A small magnetic receiver has to be held just under the crown of pipes of different sizes. Its upright slides by hand in a slit clamp with a 22.1 mm bore, 45 mm high. With the clamp's underside as zero, the underside of the stainless plate that carries the receiver must stand anywhere from 569 to 829 mm. It mustn't drop through the clamp or be pulled out of it. The receiver's middle is 33 mm above that underside; reckon on a sideways push of 50 N there when people handle the machine. Wet, dirty pipes; 24 a year.

The clamp asks for a smooth 22 mm round, and stock stainless tube gives that without machining. Polished 304 slides well, doesn't rust and welds to the plate. The tube is sawn to length and cross-drilled.

At full height the push acts 817 mm above the clamp's top: 50 x 817 / 673 mm³ = 61 MPa with a 2.5 mm wall, so a knock doesn't bend it.

The length is 844 mm: the 829 mm of greatest height, plus 15 mm that stay below the clamp and hold the lower stop.

The stops are two 4 mm cross holes for spring pins. The lower one, 13 mm from the bottom end, meets the clamp's underside at full height. The upper one, 322 mm from that end, lands on the clamp's top at the lowest setting. Both limits hold even with the clamp loose.

CAD program (FreeCAD, mm):

```python
"""Mast. Its bottom end is at z = 0. MAST_Z, MAST_TOP, CLAMP_Z (the clamp's underside) and MAST_PINS_Z are heights above the ground, with the mast 80 mm above its lowest setting."""

import FreeCAD as App
import Part
from FreeCAD import Vector

MAST_D = 22
MAST_WALL = 2.5
MAST_Z = 200
MAST_TOP = 1044
MAST_RANGE, MAST_PIN = (-80, 180), (4, 30)
CLAMP = (56, 39, 45)
CLAMP_Z = 395
MAST_PINS_Z = (CLAMP_Z - MAST_RANGE[1] - MAST_PIN[0] / 2, CLAMP_Z + CLAMP[2] - MAST_RANGE[0] + MAST_PIN[0] / 2)

part = Part.makeCylinder(MAST_D / 2, MAST_TOP - MAST_Z)
part = part.cut(Part.makeCylinder(MAST_D / 2 - MAST_WALL, MAST_TOP - MAST_Z))

for z in MAST_PINS_Z:
    hole = Part.makeCylinder(MAST_PIN[0] / 2, 2 * MAST_D, Vector(0, -MAST_D, z - MAST_Z), Vector(0, 1, 0))
    part = part.cut(hole)

result = part
Part.show(result)
```
